Between a robot's tool mount and a gripper frame of 25 mm slotted bars sits this part, which holds the bars square and passes on their load: a frame of about 3 kg with a 1 kg moulding, at 3 g. From the mount's axis: the mount has a 24.8 mm spigot 4 mm long, seven M6 screws in eighths of a 50 mm circle, with the eighth place, at (0, 25), taken by a 6 mm pin; two bars lie at x ±88 and take M5 screws at y ±40, two lie across at y ±55 and take them at x ±50. The bars' slot nuts can take 6 mm of screw, it works in a warm, oily press, and 1,000 a year are required.

The four bars have no joints of their own, so the plate must reach under all of them: 201 x 135 mm, exactly to their outer faces. Each bar is held by two M5 screws from behind, which stops it turning.

Aluminium 6061-T6 keeps weight off the wrist. At 10 mm thickness the plate stays flat under the bars, and an M5x16 screw puts the allowed 6 mm into the slot nut. The load is small, about 4 kg x 3 g = 118 N.

The outline and the 25.1 mm centre hole are laser cut. The screw holes are drilled, and the 6 mm pin hole is reamed, since the pin fixes the gripper's angle. The bare aluminium stands the oily air.

The model, in CadQuery:

```python
"""Tool plate."""

import cadquery as cq

CLEAR = {2.5: 2.9, 3: 3.4, 4: 4.5, 5: 5.5, 6: 6.6, 8: 9, 10: 11, 12: 13.5, 16: 18}

TOOL_DOWEL = [(0, 25)]
TOOL_PLATE_T = 10
BAR = 25
UPRIGHT_X = 88
CROSSBAR_Y = 55

result = (
    cq.Workplane("XY")
    .box(2 * UPRIGHT_X + BAR, 2 * CROSSBAR_Y + BAR, TOOL_PLATE_T, centered=(True, True, False))
    .edges("|Z").fillet(4)
    .faces(">Z").workplane()
    .hole(25.1)
    # tool screws
    .polarArray(50 / 2, 135, 270, 7).hole(CLEAR[6])
    # bar screws
    .rarray(2 * UPRIGHT_X, 80, 2, 2).hole(CLEAR[5])
    .rarray(100, 2 * CROSSBAR_Y, 2, 2).hole(CLEAR[5])
    # dowel
    .pushPoints(TOOL_DOWEL).hole(6)
)
```
